In a robot's arm link, a slim brace runs slantwise from a central web to the outer corner of the link's end, where a side stay and the end plate meet. The robot holds two, and ten robots are built a year: 20 pieces.

Datum: the link's middle plane (y = 0), at the centre of the web's slot (x = 0, along the link).

- Web: outer face at y = 6.0, 1.52 mm thick, with a slot 6.2 x 1.72 mm.
- Side stay: inner face at y = 38, 1.52 mm thick, with a slot 4.2 x 1.72 mm centred at x = 46.4.
- End plate: inner face at x = 50.9; the brace should bear on it.
- Both slots have their 1.72 mm across the brace's plane.
- Load: the joint's 10 N m reaches the corner as 132 N along x, either way. Size the brace to take it alone.
- Dry indoor use; joined by soldering to aluminium neighbours.

The slots accept sheet up to 1.72 mm, so a flat piece that plugs into both is the simplest brace. I cut it by laser from 1.52 mm 6061-T6, then tumble and tin it.

The line from web to corner slopes 35°, so 132 N along the link becomes 132/cos 35° = 161 N in the strut. At 3.2 mm wide it bears 33 MPa. Buckling out of the sheet decides instead: over 50 mm, with pinned ends, it holds about 255 N. Sheet of 1 mm would hold only 73 N.

A foot 11 mm long shoulders on the web, with a 6 mm tab through its slot. At the other end a post 9 mm long lies along the stay and butts on the end plate, so a push goes straight into the plate. Its 4 mm tab fixes it in the stay.

CAD program (CadQuery, mm):

```python
"""Wedge strut. x along the link, y from its middle plane; the centre of the web's slot, the brief's x = 0, is at x = 88 here."""

import math
import cadquery as cq

CELL = 76
HALF = CELL / 2
SHEET, PLATE, BOARD = 1.52, 1.9, 1.6
TAB = 6
RIB = 3.2
LINK = 182
BOX_END = LINK - HALF - 2 * BOARD  # each link ends in a pair of attachment boards
WEDGE_END = BOX_END - PLATE  # inner face of the wedge link's base
SPINE_GAP = 9
SPINE_NODE = 88
STRUT_TAB = 4
STRUT_POST = 9


def bar(a, b, width):
    """A strut with square ends from a to b."""
    return (
        cq.Workplane("XY")
        .rect(math.dist(a, b), width)
        .extrude(SHEET)
        .rotate((0, 0, 0), (0, 0, 1), math.degrees(math.atan2(b[1] - a[1], b[0] - a[0])))
        .translate(((a[0] + b[0]) / 2, (a[1] + b[1]) / 2, 0))
    )


foot, head = SPINE_GAP / 2 + SHEET, HALF - RIB / 2
strut = (
    bar((SPINE_NODE + 2, foot + 2.2), (WEDGE_END - STRUT_POST + 1, head), RIB)
    .moveTo(SPINE_NODE, foot + 2)
    .rect(TAB + 5, 4)
    .extrude(SHEET)
    .moveTo(SPINE_NODE, foot)
    .rect(TAB, 2 * SHEET)
    .extrude(SHEET)
    .moveTo(WEDGE_END - STRUT_POST / 2, head)
    .rect(STRUT_POST, RIB)
    .extrude(SHEET)
    .moveTo(WEDGE_END - STRUT_POST / 2, HALF)
    .rect(STRUT_TAB, 2 * SHEET)
    .extrude(SHEET)
)

result = strut
```
